Design the tread for a stacker's load wheel, which runs at up to 1.3 m/s on smooth concrete with joints. It sits on a steel hub 64 mm in diameter and 70 mm long, with three grooves 6 mm wide and 1.5 mm deep, centred on the hub's middle and 18 mm either side of it; the hub's end edges are chamfered by 0.5 mm. The axle is 40 mm above the floor, and the wheel turns in a pocket 80 mm wide. Each wheel carries about 3.7 kN, and for a moment 7.5 kN at a joint; in turns the tread is also pushed sideways. The truck must not mark the floor. Four go into each truck, 800 a year.

An axle 40 mm up fixes the outside at 80 mm, which leaves 8 mm of tread on the hub. Polyurethane carries high loads in such a thin layer and does not mark floors. It is moulded as TPU straight onto the primed hub, so no separate pressing or gluing follows.

The tread is 68 mm wide, nearly the hub's whole length, to keep the pressure low: 3.7 kN is 54 N per millimetre of width. It stops 1 mm short of each hub end, so the mould can shut on bare steel inside the chamfer.

The material fills the hub's three grooves. These ribs hold the tread against side forces in turns even if the bond starts to fail. The outer edges are rounded to 2 mm, so that they do not tear at floor joints.

CAD program (FreeCAD, mm):

```python
"""Load tyre."""

import FreeCAD as App
import Part
from FreeCAD import Vector

LOAD_D = 80
LOAD_W = 70
LOAD_HUB_D = 64


def make_ring(inside, outside, height):
    """A plain ring that stands on z = 0; three of them form the ribs in the hub's grooves."""
    return Part.makeCylinder(outside / 2, height).cut(Part.makeCylinder(inside / 2, height))


HUB_HALF = LOAD_W / 2
TYRE_KEY_Z, TYRE_KEY_W, TYRE_KEY_D = (-21, -3, 15), 6, LOAD_HUB_D - 3

tyre = make_ring(LOAD_HUB_D, LOAD_D, LOAD_W - 2).translated(Vector(0, 0, 1 - HUB_HALF))
rims = [e for e in tyre.Edges if isinstance(e.Curve, Part.Circle) and e.Curve.Radius > LOAD_HUB_D / 2 + 1]
tyre = tyre.makeFillet(2, rims)

key = make_ring(TYRE_KEY_D, LOAD_HUB_D + 1, TYRE_KEY_W)
tyre = tyre.multiFuse([key.translated(Vector(0, 0, z)) for z in TYRE_KEY_Z]).removeSplitter()

result = tyre
Part.show(result)
```
